Design the end stop for a robot's shoulder. It rides on the upper arm and meets the turret at both ends of travel.

- Datum: the shoulder axis, the arm's centreline and the arm's flat back face.
- Fixing: two M10 threads, 20 mm deep in cast aluminium, 126 mm along the arm from the axis, at 13 mm forward and 5 mm behind the centreline.
- Contact: 36 mm out from the back face. The turret should be met 58.5 mm forward and 50.5 mm behind the centreline.
- Buffers: one bought polyurethane buffer each way, 20 mm in diameter and 15 mm high, with an M6 stud 8 mm long.
- Load: the drive's peak of 1029 N m must not fold it. A full-speed overrun brings about 310 J, which it should absorb by giving way, to spare the castings.
- After an overrun it is replaced on site.
- 400 a year.

The drive pushes with 1029 N m / 0.126 m = 8.2 kN. The stop must hold that and yield to a blow, so I want ductile steel and a shape with room to fold. I choose a U with a solid core, laser-cut from 25 mm S355 and then drilled and tapped in a jig.

The buffers take 30 mm of the 109 mm between contacts, which leaves 79 mm of steel. The core, 36 mm wide and 22 mm high, takes both screws. On either side a 12 mm web turns up into a leg 47 mm high, and the gap beside the core lets the leg fold inward.

The web is the weak section. S355 this thick yields at 345 MPa, so the plastic moment is 25 × 12²/4 × 345 = 310 N m, or 10.3 kN at a 30 mm lever. The surface yields earlier, near 7 kN. A 16 mm outer radius round a 4.5 mm inner one keeps the bend about 12 mm thick. The energy taken up is still to be tested.

The model, in FreeCAD:

```python
"""Stop block. It holds the peak of J2's drive (8 kN). Hit at full speed, a leg should fold inward at 16 to 23 kN and with its buffer take up 310 J of arm, rotor and weight in 14 mm, which is still to be tested; the block is then renewed.
The origin lies on the arm's back face, 4 mm forward of the centreline and 113.5 mm along the arm from the shoulder axis; x points forward, y out of the face and z along the arm, away from the axis."""

import FreeCAD as App
import Part
from FreeCAD import Vector

CLEAR = {3: 3.4, 4: 4.5, 5: 5.5, 6: 6.6, 8: 9, 10: 11, 12: 13.5, 14: 15.5, 16: 18}

BUFFER_SCREW = 6

ARM_BACK = -76
BLOCK_SIZE, BUFFER_Y = (79, 47, 25), -40
BLOCK_CORE, BLOCK_WEB, BLOCK_TIP, BLOCK_HEEL, BLOCK_THROAT = (36, 22), 12, 10, 16, 4.5
BLOCK_HOLES = [Vector(x, BLOCK_CORE[1], BLOCK_SIZE[2] / 2) for x in (9, -9)]


def drill(spot, direction, d, depth):
    """Threads are drawn plain at their major diameter."""
    return Part.makeCylinder(d / 2, depth + 0.5, spot, direction)


def block_outline():
    """A core for two screws, and on either side a web that turns up into a leg."""
    (half, high), (core, core_top) = (BLOCK_SIZE[0] / 2, BLOCK_SIZE[1]), (BLOCK_CORE[0] / 2, BLOCK_CORE[1])
    side = [(half, 0), (half, high), (half - BLOCK_TIP, high), (half - BLOCK_WEB, BLOCK_WEB), (core, BLOCK_WEB), (core, core_top)]
    points = [Vector(x, y, 0) for x, y in side + [(-x, y) for x, y in side[::-1]]]
    return Part.Face(Part.makePolygon(points + points[:1]))


def upright_edges(shape, y):
    """The edges along z at height y."""
    return [e for e in shape.Edges
            if abs(e.CenterOfMass.z - BLOCK_SIZE[2] / 2) < 0.01 and abs(e.CenterOfMass.y - y) < 0.01]


part = block_outline().extrude(Vector(0, 0, BLOCK_SIZE[2]))
part = part.makeFillet(BLOCK_THROAT, upright_edges(part, BLOCK_WEB))
part = part.makeFillet(BLOCK_HEEL, upright_edges(part, 0))

cutters = [drill(spot, Vector(0, -1, 0), CLEAR[10], BLOCK_CORE[1]) for spot in BLOCK_HOLES]
for s in (1, -1):
    spot = Vector(s * BLOCK_SIZE[0] / 2, BUFFER_Y - ARM_BACK, BLOCK_SIZE[2] / 2)
    cutters.append(drill(spot, Vector(-s, 0, 0), BUFFER_SCREW, BLOCK_WEB))

result = part.cut(cutters)
Part.show(result)
```
